Each side of a robot's forearm has a window for tool cables, which runs through a cover and the casting behind it. Hose water that enters the window must not get between the two, into the room with the motors.

- Window: 40 x 32 mm, corners 15.5 mm. Its centre is the datum.
- Casting: a flat rim round the window, 4.1 mm wide.
- Cover: a flat rim opposite it, 3.4 mm wide.
- Gap between the rims with the cover screwed down: 0.8 mm. The cover's screws lie round its outer edge, and there is no room for any at the window.
- The seal must stay in place while the cover is off, and must not stick into the window.
- Two per arm, 1,600 a year.

Both rims are flat, so a flat ring is enough. I cut it from 1 mm NBR sheet on a steel-rule die, which is cheap to make and quick at 1,600 a year. The 0.8 mm gap squeezes it by a fifth.

The ring follows the window's outline. Its inner edge stands 0.7 mm back, to keep it from poking out for a cable to rub on once the ring is squeezed. Its outer edge lies 3.8 mm out, which is 0.3 short of the casting's rim. That makes it 3.1 mm wide, and once squeezed it covers most of the cover's narrower rim even if it is laid a little off.

Rubber keeps its volume, so in the 0.8 mm gap the ring grows from 3.1 to 3.9 mm wide, about 0.4 mm to each side, and stays 0.3 mm clear of the window. With its inner edge only 0.2 mm back, it would be 3.6 mm wide, grow by about 0.45 mm to each side, and stick some 0.25 mm into the window.

With no screws to hold or place it, it is glued to the casting's rim, and stays there when the cover comes off.

The part in CadQuery (millimetres):

```python
"""Window gasket. The window's centre, the datum, lies at x = 68, y = 0; the ring's underside is z = 0."""

import cadquery as cq

GASKET = 1
CENTRE = (68, 0)
CABLE_WINDOW = (40, 32, 15.5)  # length, width, corner radius


def prism(inset):
    """The cable window's outline, set in by inset, as thick as the gasket."""
    length, width, radius = CABLE_WINDOW
    return (
        cq.Workplane("XY", origin=(*CENTRE, 0))
        .rect(length - 2 * inset, width - 2 * inset)
        .extrude(GASKET)
        .edges("|Z")
        .fillet(radius - inset)
    )


result = prism(-3.8).cut(prism(-0.7))  # squeezed, it grows 0.4 toward the window
```
